- Bottom rear cross member of a 100 kg combat robot's welded steel frame. One a year.
- Datum: robot centreline y = 0, floor z = 0, axle x = 0.
- Two spines (30 wide, 50 high) at y ±73 and two rails (30 x 30) at y ±328 butt against its front, at x = -285.
- Posts, 30 x 30, stand on it at z = 42, at y ±73 and ±345.
- A wooden rear board lies against its back at x = -315, held by M6 bolts at y ±130 and ±280, z = 27.
- A floor sheet lies under it at z = 12, with M6 screws at y ±240. A small rubbing plate is welded under the middle.
- Worst load: 5 kN down one corner post when the robot lands.
- Covers come off often, and there is no access inside for a spanner. Hands meet the ends. Mass is scarce.

The neighbours leave a 30 x 30 mm space, so this is square tube, sawn to 720 mm to finish flush with the corner posts. The corner load stands 17 mm outside the rail that supports it. That makes 5,000 x 17 = 85 N m, or about 60 MPa in a 1.5 mm wall, so S355 at that wall is enough and saves mass.

Nobody can reach a nut inside, so each M6 screw gets a rivet nut in a 9 mm hole. The holes go through one wall only: four in the back and two underneath. The nearest two from different faces are 40 mm apart along the rail, so their nuts do not meet. A jig places the holes to suit the board and floor. Both ends stay open, and their edges are broken by 0.25 mm, inside and out, with a file.

The model, in build123d:

```python
"""Rear rail.

Drawn along x on the tube's own centre line, from its end at y = -360 in the robot; here +y is the robot's rear, and z is up.
"""

from math import atan2, cos, degrees, radians, sin, tan
from build123d import *

X, Y, Z = Vector(1, 0, 0), Vector(0, 1, 0), Vector(0, 0, 1)
EDGE_BREAK = 0.25
RIVET_NUT_D = 9
TUBE, TUBE_R = 30, 4
LIGHT_WALL = 1.5
WALL = 2
BASE_Z = 12
REAR_X = -315
HALF_W = 360
BASE_MID = BASE_Z + TUBE / 2
BASE_TOP = BASE_Z + TUBE
REAR_MID = REAR_X + TUBE / 2
SPINE_Y = 73
SPINE_OUT = SPINE_Y + TUBE / 2
OUTRIGGER_X, OUTRIGGER_Y = 150, 460
SIDE_SWEEP, SIDE_LEAN, SIDE_RAIL_L, FRONT_SWEEP = 31.5, 37, 415, 10
PLATE_Y = 313
SKID_AT = 80
SKID_PITCH = 50
REAR_BOLT_Y = (-280, -130, 130, 280)


def mirror_y(v):
    return Vector(v.X, -v.Y, v.Z)


def facing(origin, z, x=None):
    return Plane(origin=Vector(origin), x_dir=x, z_dir=z).location


def pair(plane, thickness=None):
    """A place on the left and its mirror image. With a thickness, the right copy is the piece turned over."""
    origin = plane.origin + plane.z_dir * (thickness or 0)
    return [plane.location, facing(mirror_y(origin), mirror_y(plane.z_dir) * (1 if thickness is None else -1), mirror_y(plane.x_dir))]


def across(x=None, y=None, z=None):
    """The plane square to one axis."""
    return Plane(origin=(x or 0, y or 0, z or 0), z_dir=X if x is not None else Y if y is not None else Z)


class Member:
    """A length of square tube from a toward b. shift moves it off that line (sideways, up); start and end are the planes of its saw cuts."""

    def __init__(self, a, b, up=Z, start=None, end=None, shift=(0, 0), h=TUBE, wall=WALL):
        a, b = Vector(a), Vector(b)
        way = (b - a).normalized()
        up = (up - way * up.dot(way)).normalized()
        on = a + up.cross(way) * shift[0] + up * shift[1]
        cuts = [start or Plane(origin=a, z_dir=way), end or Plane(origin=b, z_dir=way)]
        first, last = ((c.origin - on).dot(c.z_dir) / way.dot(c.z_dir) for c in cuts)
        self.plane, self.length, self.h, self.wall = Plane(origin=on + way * first, x_dir=way, z_dir=up), last - first, h, wall
        self.cuts = [tuple(degrees(atan2(-c.z_dir.dot(side) / c.z_dir.dot(way), 1)) for side in (self.plane.y_dir, up)) for c in cuts]  # mitre, bevel

    def point(self, along, side=0, up=0):
        return self.plane.from_local_coords((along, side, up))

    def face(self, side=0, up=0):
        """The plane of one of its four faces."""
        return Plane(origin=self.point(0, side * TUBE / 2, up * self.h / 2), z_dir=self.plane.y_dir * side + self.plane.z_dir * up)

    def local(self, point):
        return self.plane.to_local_coords(Vector(point))

    def places(self):
        """Left and right: a tube with mitres is turned over, one with bevels is not."""
        return pair(self.plane, 0 if max(abs(mitre) for mitre, _ in self.cuts) > 0.01 else None)


SIDE_WAY = Vector(cos(radians(SIDE_SWEEP)), -sin(radians(SIDE_SWEEP)), 0)
SIDE_IN = SIDE_WAY.cross(Z) * cos(radians(SIDE_LEAN)) - Z * sin(radians(SIDE_LEAN))
SIDE = Plane(origin=(OUTRIGGER_X + TUBE / 2, OUTRIGGER_Y, BASE_TOP), x_dir=SIDE_WAY, z_dir=SIDE_IN)  # the inside of the sloping side panel
side = lambda u, v, depth=0: SIDE.from_local_coords((u, v, depth))
FRONT_CORNER, FRONT_WAY = side(SIDE_RAIL_L, 0), Vector(sin(radians(FRONT_SWEEP)), -cos(radians(FRONT_SWEEP)), 0)
CORNER_MITRE = Plane(origin=FRONT_CORNER, z_dir=SIDE_WAY + FRONT_WAY)
OUTSIDE_TOP = (-TUBE / 2, -TUBE / 2)  # a rail laid out by its upper outer edge
REAR_RAIL = Member((REAR_MID, -HALF_W, BASE_MID), (REAR_MID, HALF_W, BASE_MID), wall=LIGHT_WALL)
DRIVE_RAIL_Y = PLATE_Y + TUBE / 2
SIDE_RAIL = Member(SIDE.origin, FRONT_CORNER, start=across(x=SIDE.origin.X), end=CORNER_MITRE, shift=OUTSIDE_TOP, wall=LIGHT_WALL)
FRONT_RAIL = Member(FRONT_CORNER, FRONT_CORNER + FRONT_WAY, start=CORNER_MITRE, end=across(y=SPINE_OUT), shift=OUTSIDE_TOP)
FLOOR_BOLTS = {"rear": [(REAR_MID, 240)], "drive": [(x, DRIVE_RAIL_Y) for x in (-200, 115)], "spine": [(x, SPINE_Y) for x in (-240, 440)],
               "outrigger": [(OUTRIGGER_X, y) for y in (120, 250)], "side": [tuple(SIDE_RAIL.point(u))[:2] for u in (100, 250)],
               "skid": [tuple(FRONT_RAIL.point(SKID_AT + s * SKID_PITCH / 2))[:2] for s in (-1, 1)]}
both = lambda spots: [(x, s * y) for s in (1, -1) for x, y in spots]


def sawn(member, length=None):
    """The tube as it leaves the saw, along x. With a length, its far end is cut square there."""
    with BuildPart() as p:
        with BuildSketch(Plane.YZ.offset(-2 * TUBE)):
            RectangleRounded(TUBE, member.h, TUBE_R)
            RectangleRounded(TUBE - 2 * member.wall, member.h - 2 * member.wall, max(TUBE_R - member.wall, 0.1), mode=Mode.SUBTRACT)
        extrude(amount=member.length + 4 * TUBE)
        for x, (mitre, bevel), keep in ((0, member.cuts[0], Keep.TOP), (length or member.length, (0, 0) if length else member.cuts[1], Keep.BOTTOM)):
            split(bisect_by=Plane(origin=(x, 0, 0), z_dir=(1, -tan(radians(mitre)), -tan(radians(bevel)))), keep=keep)
    return p.part


def filed(member, *ends):
    """The sawn tube with the edges of its open ends broken, inside and out: 0 is its start, -1 its far end."""
    with BuildPart() as p:
        add(sawn(member))
        chamfer([edge for end in ends for edge in p.faces().sort_by(Axis.X)[end].edges()], EDGE_BREAK)
    return p.part


def pierced(member, spots, way, d=RIVET_NUT_D, blank=None):
    """The tube with holes in one wall only, at points of the robot on the face that looks along way."""
    with BuildPart() as p:
        add(blank or sawn(member))
        with Locations(*[facing(member.local(s), member.local(Vector(s) + way) - member.local(s)) for s in spots]):
            Cylinder(d / 2, 4 * member.wall, mode=Mode.SUBTRACT)
    return p.part


at_level = lambda spots, z=BASE_Z: [(x, y, z) for x, y in spots]

tube = pierced(REAR_RAIL, at_level(both(FLOOR_BOLTS["rear"])), -Z, blank=filed(REAR_RAIL, 0, -1))

result = pierced(REAR_RAIL, [(REAR_X, y, BASE_MID) for y in REAR_BOLT_Y], -X, blank=tube)
```
